- Seals a screwed G3/4 joint on a gas line; two joints per meter, 6,000 seals a year.
- Lies on the flat floor of a port: the port's wall is 24.5 mm across, and the bore through its floor is 20.5 mm.
- Squeezed by a nipple with a flat end, whose land runs from 21 mm or less to 23 mm diameter. The nipple is tightened dry to 60 N m, which gives about 7.6 kN.
- The nipple's shoulder stays clear of the port's face, however thin the seal.
- A probe 19.5 mm across slides through the joint and must not touch the seal.
- Air or nitrogen at 25 bar, 37.5 bar in the test, up to 150 °C.

Nothing but this ring keeps the gas in, and at 150 °C it must not creep away under a steady load. That points to metal, soft enough to flow into the turning marks of both faces: annealed copper.

Land and ring meet on 69 mm², so 7.6 kN presses them with 110 MPa, enough to make soft copper flow. Line pressure takes back about 1 kN, which still leaves some 94 MPa.

The outside is 24 mm, 0.25 mm clear of the port's wall, so the ring centres itself. The 21 mm bore stands 0.25 mm back from the passage, out of the probe's way. A thickness of 2 mm is easy to handle. The ring is turned from soft tube and faced on both sides with light cuts, so that the copper isn't hardened.

CAD program (OpenSCAD, mm):

```openscad
// Joint seal.

$fn = 96;

JOINT_SEAL_D = 24;
JOINT_SEAL_BORE = 21;
JOINT_SEAL_T = 2;

eps = 0.01;

difference() {
    cylinder(d = JOINT_SEAL_D, h = JOINT_SEAL_T);
    translate([0, 0, -eps])
        cylinder(d = JOINT_SEAL_BORE, h = JOINT_SEAL_T + 2 * eps);
}
```
